This block backs a hardened, toothed liner that bears in the eye of a 10 t steel coil, and passes the force into a finger made of two plates 102 mm apart; one is needed per machine, 12 a year. With x to the rear from the plates' front edge and z up from the beam's underside, the liner is 540 long, 100 wide and 25 thick, centred at z = -380 with its face at x = -50, and held by six M8 screws at 0 and 220 mm either way along it and 30 mm either side of its middle, while 50 mm cross pins at (90, -222) and (48, -575) carry the block and must be locked against sliding out. The coil pushes rearward with up to 430 kN at z = -445 and drags the liner down with up to 66 kN, and ribs behind reach forward to x = 98 near z = -640, 140 near -465 and 181 near -290.

Six M8 screws shouldn't carry 66 kN of drag, so the liner stands on a lip of the block. The lower lip is 20 mm thick and stands 15 mm out. 66 kN at half that height bends it to 74 MPa. The upper lip closes the seat with 1 mm to spare, so the liner always rests on the lower one.

The block is 100 mm thick, which leaves 2 mm between the plates. The lower pin takes (445 - 222) / 353 of the push, or 272 kN. The drag acts 140 mm ahead of the upper pin and adds 66 × 140 / 353, or 26 kN. On 50 × 100 mm the 298 kN make 60 MPa, so S355 is enough and the hard teeth stay in the liner.

The outline is flame-cut from plate, and the liner's seat is milled. The rear slopes from 88 mm at the bottom to 135 at the top, clear of the ribs. It lies 40 to 45 mm behind each pin's centre, where an M10 hole runs in for a set screw that locks the pin.

The part in OpenSCAD (millimetres):

```openscad
// Finger shoe. Carries the liner between two lips; the lower one takes the coil's weight.
//
// Drawn lying on its side: x is the brief's x, y is the brief's z, and z runs through the thickness from one side face.

$fn = 96;
eps = 0.01;

SHOE_T = 100;
SHOE_PROUD = 50;
SHOE_Z0 = -670;
SHOE_Z1 = -90;
SHOE_PIN_D = 50;
SHOE_PINS = [[90, -222], [48, -575]];
SOLE_T = 25;
SOLE_L = 540;
SOLE_LIP = 15;
SOLE_SCREWS = [for (z = [-220, 0, 220], y = [-30, 30]) [z, y]];
SOLE_X = SOLE_T - SHOE_PROUD;
SHOE_Z = (SHOE_Z0 + SHOE_Z1) / 2;
M8_COARSE = 1.25;
M8_TAP_DRILL = 6.8;

lip = SOLE_X - SOLE_LIP;
low = SHOE_Z - SOLE_L / 2;
high = SHOE_Z + SOLE_L / 2 + 1;

// Runs down from the origin, and opens the face there.
module drilled(d, depth) {
    translate([0, 0, -depth])
        cylinder(d = d, h = depth + eps);
}

// The thread, and the tap drill three pitches deeper.
module tapped(d, depth, tap_drill, pitch) {
    drilled(d, depth);
    drilled(tap_drill, depth + 3 * pitch);
}

difference() {
    linear_extrude(SHOE_T)
        polygon([
            [lip, SHOE_Z0], [88, SHOE_Z0], [88, -540], [135, -260],
            [135, SHOE_Z1], [lip, SHOE_Z1], [lip, high],
            [SOLE_X, high], [SOLE_X, low], [lip, low]
        ]);

    for (s = SOLE_SCREWS)
        translate([SOLE_X, SHOE_Z + s[0], SHOE_T / 2 + s[1]])
            rotate([0, -90, 0])
                tapped(8, 19, M8_TAP_DRILL, M8_COARSE);

    for (p = SHOE_PINS) {
        translate([p[0], p[1], -eps])
            cylinder(d = SHOE_PIN_D, h = SHOE_T + 2 * eps);
        translate([p[0] + 45, p[1], SHOE_T / 2])
            rotate([0, 90, 0])
                drilled(10, 45);
    }
}
```
